A stator stack needs insulation on its front end face, shaped so that a needle can wind wire straight onto its teeth. One is used in each motor, 100,000 a year.

Take the stack's end face as datum. It has a 41 mm bore and twelve teeth, each 5.5 wide, from a radius of 22.4 at the neck to 33 at the root. Film liners, 0.25 thick, line the slots and stand 1.7 out of the face. The slot mouths are 2.6 wide and must stay free for the needle.

The wire is 0.7 over its enamel. Its layers build up to 2 mm at the neck and 3.7 mm at the root. Winding pulls with about 15 N. Afterwards everything is potted in resin that ends 7.3 above the face, inside a 72.5 bore. The coils may reach 130 °C.

The wire must turn round each tooth without touching steel or the film's edge. So each tooth gets a saddle 2.4 mm high, 0.7 above the film, with its top edges rounded to 0.6. At its foot the saddle is 0.1 mm narrower per side than the tooth, so the liners slip past. A saddle of that width all the way up would keep the wire off the steel but not off the film's edge: the film's outer face stands 0.35 mm outside the saddle's side, and the wire would bend over it. So the saddle widens to 6.2 mm from 1.8 above the face upward, as a lip over the film. The lip reaches 3.1 mm from the tooth's middle and the film 3.0, so the lip still covers the film when the saddle sits 0.1 mm to one side. Below the lip its sides, and the cheek and ring where they meet them, draft toward the face, which the mould's other half shapes.

The lip sets the wire 0.1 mm further out on each side. The coil's designer is asked for a window 6.2 mm wide with 0.6 corners, instead of 6.0 and 0.7. The lane between two coils narrows from 2.2 mm to 2.0, and the 1.7 mm needle still passes.

Coils also want to slide off at both ends. At the bore, a cheek 4.9 mm high stands 0.5 above the wire. At the root, a ring 6.3 mm high stands 0.2 above it and joins the twelve saddles into one piece. The cheek is 6.9 wide, narrower than the tooth's tip, so the needle's way stays open. The ring's outside is 71, which leaves 0.75 mm for resin in the bore.

Glass-filled PBT bears the heat and insulates. Everything drafts at 1 degree, the faces under the lips toward the stack and the rest away from it, so a plain two-part injection mould makes it. The thinnest wall, at the ring's inner corners, is about 1 mm. The lip is thinner, 0.6 mm, but stands out only 0.45 mm.

CAD program (build123d, mm):

```python
"""Front bobbin."""

from math import radians, tan
from build123d import *

PLASTIC_DRAFT = 1
SLOTS = 12
STATOR_BORE = 41
TOOTH_W = 5.5
TOOTH_ROOT = 33
TOOTH_NECK = 22.4
FILM_PROUD = 1.7
BOBBIN_D = 71
BOBBIN_PLAY = 0.1
BOBBIN_CROWN = 2.4
BOBBIN_H = 6.3
LIP_W = 6.2  # each saddle's top covers the film on both sides of its tooth
COIL_BUILD = (2, 3.7)  # three layers at the tooth's neck, six at its root
ON_FLOOR = (Align.CENTER, Align.CENTER, Align.MIN)


def slope(angle):
    return tan(radians(angle))


HALF_SLOT = 180 / SLOTS
LIP_Z = FILM_PROUD + BOBBIN_PLAY
WIRE_BEND = BOBBIN_CROWN - LIP_Z


def bobbin_body(outside_d):
    """A ring that lies on the core's end face, at z = 0, with a saddle and an inner cheek on each tooth."""
    bore, neck, half = STATOR_BORE / 2 + 0.3, TOOTH_NECK - BOBBIN_PLAY, TOOTH_W / 2 - BOBBIN_PLAY
    with BuildPart() as tooth:
        with BuildSketch(Plane.YZ.offset(neck - 0.7)) as saddle:
            Rectangle(LIP_W, BOBBIN_CROWN, align=(Align.CENTER, Align.MIN))
            fillet(saddle.vertices().group_by(Axis.Y)[-1], WIRE_BEND)
        extrude(amount=TOOTH_ROOT - neck + 1.5)
        with BuildSketch():
            Polygon((bore, -half - 0.8), (neck - 0.6, -half - 0.8), (neck, -half - 0.1), (neck, half + 0.1),
                    (neck - 0.6, half + 0.8), (bore, half + 0.8), align=None)
        extrude(amount=BOBBIN_CROWN + COIL_BUILD[0] + 0.5, taper=PLASTIC_DRAFT)
    with BuildPart() as bobbin:
        Cone(outside_d / 2, outside_d / 2 - BOBBIN_H * slope(PLASTIC_DRAFT), BOBBIN_H, align=ON_FLOOR)
        with BuildSketch():
            RegularPolygon(TOOTH_ROOT + BOBBIN_PLAY, SLOTS, major_radius=False, rotation=HALF_SLOT)
        extrude(amount=BOBBIN_H, taper=-PLASTIC_DRAFT, mode=Mode.SUBTRACT)
        with PolarLocations(0, SLOTS):
            add(tooth.part)
        # rooms for the film under the saddles' lips, drafted toward the core
        foot, side = half - LIP_Z * slope(PLASTIC_DRAFT), LIP_W / 2 + 0.2
        with BuildSketch():
            with PolarLocations(0, SLOTS):
                with Locations((neck - 0.4, (foot + side) / 2), (neck - 0.4, -(foot + side) / 2)):
                    Rectangle(TOOTH_ROOT + 0.2 - (neck - 0.4), side - foot, align=(Align.MIN, Align.CENTER))
        extrude(amount=LIP_Z, taper=PLASTIC_DRAFT, mode=Mode.SUBTRACT)
    return bobbin.part


with BuildPart() as bobbin:
    add(bobbin_body(BOBBIN_D))

result = bobbin.part
```
